- It links the piston rod of a robot's counterbalance to a pin on the moving arm.
- Bearing: full-complement roller bearing, 60 × 95 × 46 mm, pressed into this part. It swings with every arm movement.
- On the pin, a 74 mm collar and a 74 mm keeper disc bear on the two sides of the bearing's inner ring.
- Rod: M27×2, 31 mm long beyond a shoulder, with a 4 mm relief. It is screwed tight against that shoulder.
- Load: always a pull, 98 kN at most in work, 150 kN at the burst disc's pressure.
- Environment: workshop air, 10 to 55 °C.
- Make 800 a year.

A plain eye with a short neck carries a pure pull. I mill it from S355, 54 mm thick, which leaves 4 mm beyond the 46 mm bearing on each side.

The bearing is pressed in from one side into a 94.96 mm bore, against a shoulder left by an 86 mm through bore. The 74 mm collar passes through that with 6 mm all round.

The outside radius is 64 mm, which leaves 16.5 mm of metal round the bearing. At 98 kN the mean stress there is 98,000 / (2 × 16.5 × 54) = 55 N/mm², and 84 at burst pressure. That leaves room for the ring's bending.

The neck is 60 mm wide and ends 79 mm from the centre. The rod's 31 mm thread then stops 48 mm from the centre, half a millimetre short of the bearing's bore, and 27 mm of thread engages. Radii of 16 mm lead the neck into the ring.

CAD program (build123d, mm):

```python
"""Rod eye."""

from collections import namedtuple
from functools import cache
from build123d import *

X = Vector(1, 0, 0)
Y = Vector(0, 1, 0)


def spot(point, out, across=None):
    """A place on a face: z points out of the metal, x along `across`."""
    return Location(Plane(point, across or (Y if abs(out.X) > 0.9 else X), out))


STOCK, LEAD_IN, TIGHT = 3, 0.8, 0.02  # machining stock on castings, chamfer of seats, interference of press fits
PITCH = {3: 0.5, 4: 0.7, 5: 0.8, 6: 1, 8: 1.25, 10: 1.5, 12: 1.75, 16: 2, 20: 2.5, 24: 3}
BEARINGS = {"7204": (20, 47, 14), "3202": (15, 35, 15.9), "3206": (30, 62, 23.8), "3012": (60, 95, 26),
            "6008": (40, 68, 15), "6010": (50, 80, 16), "6213": (65, 120, 23), "61912": (60, 85, 13), "SL045012": (60, 95, 46)}
ROD_M = 27
ROD_EYE_R = 64
ROD_EYE_NECK = 79
EYE_W = 54
Drilled = namedtuple("Drilled", "at d depth tap pitch ream", defaults=(0, 0, False))
Milled = namedtuple("Milled", "at w h r depth rise fit", defaults=(0, STOCK + 2, False))


def tapped(places, m, length, pitch=0):
    pitch = pitch or PITCH[m]
    return [Drilled(p, m, length + 3 * pitch, length, pitch) for p in places]


def bored(place, d, depth, fit=True):
    return Milled(place, d, d, d / 2, depth, 1, fit)


def turned(profile):
    """A solid of revolution about z through the points (r, z); a third number rounds that corner."""
    with BuildPart() as solid:
        with BuildSketch(Plane.XZ) as half:
            Polygon(*[p[:2] for p in profile], align=None)
            for r, z, radius in [p for p in profile if len(p) > 2]:
                fillet(half.vertices().sort_by_distance((r, z, 0))[0], radius)
        revolve(axis=Axis.Z)
    return solid.part.solid()


def slab(w, h, r, z0, z1, taper=0):
    """A block with round corners from z0 to z1, which narrows on the way by `taper`."""
    with BuildPart() as block:
        with BuildSketch(Plane.XY.offset(z0)):
            SlotOverall(w, h) if h == 2 * r else RectangleRounded(w, h, r) if r else Rectangle(w, h)
        extrude(amount=z1 - z0, taper=taper)
    return block.part.solid()


@cache
def drill_shape(d, depth, tap, pitch):
    r = (d - pitch) / 2
    thread = [(d / 2, 0.5), (d / 2, -tap), (r, -tap)] if tap else [(r, 0.5)]
    return turned([(0, 0.5), *thread, (r, -depth), (0, -depth - 0.6 * r)])


def mill_shape(cut):
    if cut.w != 2 * cut.r:
        return slab(cut.w, cut.h, cut.r, -cut.depth, cut.rise)
    mouth = [(cut.r, -LEAD_IN), (cut.r + LEAD_IN + cut.rise, cut.rise)] if cut.fit else [(cut.r, cut.rise)]
    return turned([(0, -cut.depth), (cut.r, -cut.depth), *mouth, (0, cut.rise)])


def machine(features):
    """Takes milled faces and drilled holes out of the piece that is being built."""
    for cut in [f for f in features if isinstance(f, Milled)]:
        add(cut.at * mill_shape(cut), mode=Mode.SUBTRACT, clean=False)
    if holes := [f.at * drill_shape(*f[1:5]) for f in features if isinstance(f, Drilled)]:
        add(holes, mode=Mode.SUBTRACT, clean=False)


EYE_BEARING = BEARINGS["SL045012"]
EYE_CUTS = [bored(Pos(0, 0, EYE_W / 2), EYE_BEARING[1] - 9, EYE_W + 0.5, False), bored(Pos(0, 0, EYE_W / 2), EYE_BEARING[1] - 2 * TIGHT, (EYE_W + EYE_BEARING[2]) / 2)]
ROD_EYE_END = spot((ROD_EYE_NECK, 0, 0), X)
ROD_EYE_CUTS = [*EYE_CUTS, *tapped([ROD_EYE_END], ROD_M, 38, 2)]
radius = ROD_EYE_R
neck = ROD_EYE_NECK
width = 60
cuts = ROD_EYE_CUTS

with BuildPart() as eye:
    with BuildSketch() as outline:
        Circle(radius)
        Rectangle(neck, width, align=(Align.MIN, Align.CENTER))
        fillet(outline.vertices().filter_by(lambda v: 0 < v.X < radius), 16)
    extrude(amount=EYE_W / 2, both=True)
    machine(cuts)

result = eye.part
```
